Job: hold the upper ball bearing of a vertical auger spindle down in its housing. The bearing is 25 × 52 × 15 mm and turns at up to 1,200 rpm.

The datum is the housing's top face, 114 mm across, with a 52 mm bore. The bearing's outer ring lies 4.0 mm below that face and should keep 0.1 to 0.2 mm of end float, since the spindle warms up. Four M8 cap screws, at 33 mm either side of the axis in both directions, pass through the housing into the machine below and can hold this piece too.

The 25 mm spindle goes up through it. A belt pulley, 107 mm across, turns 17 mm above the datum and covers the screw heads. Powder pushing back on the auger lifts the spindle with up to 3 kN at peak. Belt dust must not fall freely into the bearing. Yearly need: 60.

The end float is the size that matters. A spigot 3.85 mm long reaches toward an outer ring 4.0 mm down and leaves 0.15 mm. Spigot and bore are turned in one chucking from 6061, so they run true to each other.

The spigot is 51.8 mm outside, to drop into the 52 mm bore, and 45 mm inside, so it presses on the outer ring only. The flange matches the housing's 114 mm.

Height is short: an M8 head takes 8 mm of the 17 mm under the pulley. A 5 mm flange leaves 4 mm free. The thrust acts about 21 mm inside the screws' circle. Treated as a ring, the flange sees roughly 3,000 × 21 / (163 × 5² / 6) = 93 MPa, which 6061-T6 bears.

The top bore is 27 mm, a 1 mm gap around the spindle. It keeps most dust out without rubbing.

The part in FreeCAD (millimetres):

```python
"""Bearing cap."""

import FreeCAD as App
import Part
from FreeCAD import Vector

BODY_TOP = 363
SPINDLE_BOLTS = [(x, y) for x in (-33, 33) for y in (-33, 33)]
SPINDLE_BEARING = 52
SPINDLE_BEARING_W = 15
UPPER_BEARING_Z = 352
CARTRIDGE_FLANGE, CARTRIDGE_FLANGE_T, CAP_T, CARTRIDGE_LIP = 114, 8, 5, 45
CAP_SPIGOT = UPPER_BEARING_Z + SPINDLE_BEARING_W + 0.15 - BODY_TOP - CARTRIDGE_FLANGE_T  # leaves 0.15 of end float
BEARING_CAP = [(CARTRIDGE_LIP, CAP_SPIGOT), (SPINDLE_BEARING - 0.2, CAP_SPIGOT), (SPINDLE_BEARING - 0.2, 0), (CARTRIDGE_FLANGE, 0), (CARTRIDGE_FLANGE, CAP_T), (27, CAP_T), (27, 0), (CARTRIDGE_LIP, 0)]
CLEAR = {3: 3.4, 4: 4.5, 5: 5.5, 6: 6.6, 8: 9, 10: 11, 12: 13.5}
EDGE = 0.5
Z = Vector(0, 0, 1)


def broken(profile):
    """A turned profile of (diameter, z), anticlockwise, with its square outside edges chamfered."""
    corners, out = [Vector(d / 2, 0, z) for d, z in profile], []
    for before, here, after in zip(corners[-1:] + corners, corners, corners[1:] + corners[:1]):
        a, b = here - before, after - here
        size = min(EDGE, a.Length / 2, b.Length / 2)
        a.normalize()
        b.normalize()
        if b.cross(a).y > 0.999:
            out += [here - a * size, here + b * size]
        else:
            out.append(here)
    return out


def half_section(profile):
    points = broken(profile)
    return Part.Face(Part.makePolygon(points + points[:1]))


cap = half_section(BEARING_CAP).revolve(Vector(0, 0, 0), Z, 360)
holes = [Part.makeCylinder(CLEAR[8] / 2, CAP_T, Vector(x, y, 0)) for x, y in SPINDLE_BOLTS]
cap = cap.cut(holes)

result = cap
Part.show(result)
```
